- The pivot on which a robot's rod swings in its fork.
- Datum: the near face of the rod's bearing pair; z runs through the pair.
- Bearings: two inner rings, 6 mm bore, from z = 0 to 10. A loose ring of 6.2 bore follows, to z = 12.
- Near cheek of the fork: 8 mm hole, from z = -4.5 to -0.5. Far cheek: 6 mm hole, outer face at z = 14.5.
- An M4 screw, 7 mm long under its washer, comes in from the far cheek. It must clamp the inner rings against the far cheek without bending the cheeks together.
- Load: 530 N across the pin, reversing at every stroke. No play.
- It goes in from the near side, and is held from there while the screw is tightened.
- 480 a year.

The pin is stepped, so that its shoulder at z = 0 pushes on the first inner ring. The M4 screw then squeezes both rings and the loose ring against the far cheek. At 1.5 Nm it pulls with about 1.9 kN; with a friction of 0.15 on two faces that holds 570 N, only just over the rod's peak. If a ring does slip, it can move by its play on the pin and by the pin's play in the cheeks, about 0.01 mm each, so 0.02 mm in all.

For that, the pin must not bottom anywhere else. The 11 mm head stands 0.5 mm clear of the near cheek, and the tip ends 0.5 mm inside the far one.

Shank and journal are 7.99 and 5.99 mm, ground in one holding so that they run true. A groove of 5.6 mm at the shoulder lets the wheel run out. The head has a 4 mm hexagon socket to hold it by. The rest is turned and tapped from stainless 303 bar.

CAD program (FreeCAD, mm):

```python
"""Swing pin."""

import math

import FreeCAD as App
import Part
from FreeCAD import Vector

LEAD = 0.5  # chamfer round the back of the head
PITCH = {4: 0.7, 5: 0.8, 6: 1.0, 12: 1.75}
FORK_R = 9.5
SWING_BEARING = (6, 13, 5)
SWING_PAIR = 2 * SWING_BEARING[2]
PIN, PIN_HEAD, PIN_HEAD_T, PIN_KEY, PIN_KEY_L = 8, 11, 2, 4, 2.5
PIN_PLAY, PIN_LEAD = 0.01, 0.3  # g6 in the inner rings and the reamed cheeks
PIN_GAP = 0.5  # the head stands clear of one cheek and the tip ends inside the other, so the cheeks aren't drawn together
PIN_L = FORK_R - SWING_PAIR / 2 + PIN_GAP
JOURNAL, JOURNAL_L, PIN_THREAD = SWING_BEARING[0], FORK_R + SWING_PAIR / 2 - PIN_GAP, 9  # M4
RELIEF_D, RELIEF_L = 5.6, 1  # for the grinding wheel
UP, DOWN = Vector(0, 0, 1), Vector(0, 0, -1)


def hole(shape, d, depth, start, direction):
    return shape.cut(Part.makeCylinder(d / 2, depth, start, direction))


def tapped(shape, d, depth, start, direction):
    """A blind thread, drilled three pitches deeper."""
    shape = hole(shape, d, depth, start, direction)
    return hole(shape, d - PITCH[d], depth + 3 * PITCH[d], start, direction)


def lathe_section(points):
    """Half a section through the z axis, as (radius, z)."""
    corners = [Vector(r, 0, z) for r, z in points]
    return Part.Face(Part.makePolygon(corners + corners[:1]))


PIN_BACK = -PIN_L - PIN_HEAD_T


def pin_section():
    r, journal, head = (PIN - PIN_PLAY) / 2, (JOURNAL - PIN_PLAY) / 2, PIN_HEAD / 2
    return [(0, JOURNAL_L), (journal - PIN_LEAD, JOURNAL_L), (journal, JOURNAL_L - PIN_LEAD), (journal, RELIEF_L), (RELIEF_D / 2, RELIEF_L), (RELIEF_D / 2, 0),
            (r - PIN_LEAD, 0), (r, -PIN_LEAD), (r, -PIN_L), (head, -PIN_L), (head, PIN_BACK + LEAD), (head - LEAD, PIN_BACK), (0, PIN_BACK)]


pin = lathe_section(pin_section()).revolve(Vector(0, 0, 0), UP, 360)
under_head = [e for e in pin.Edges if abs(e.CenterOfMass.z + PIN_L) < 0.1 and isinstance(e.Curve, Part.Circle)]
pin = pin.makeFillet(PIN_LEAD, [min(under_head, key=lambda e: e.Curve.Radius)])

pin = tapped(pin, 4, PIN_THREAD, Vector(0, 0, JOURNAL_L), DOWN)
pin = hole(pin, PIN_KEY + 0.1, PIN_KEY_L + 1, Vector(0, 0, PIN_BACK), UP)

key_r = PIN_KEY / 2 / math.cos(math.pi / 6)  # to a corner
corners = [Vector(key_r * math.cos(i * math.pi / 3), key_r * math.sin(i * math.pi / 3), PIN_BACK) for i in range(6)]
key = Part.Face(Part.makePolygon(corners + corners[:1])).extrude(Vector(0, 0, PIN_KEY_L))
pin = pin.cut(key)

result = pin.removeSplitter()
Part.show(result)
```
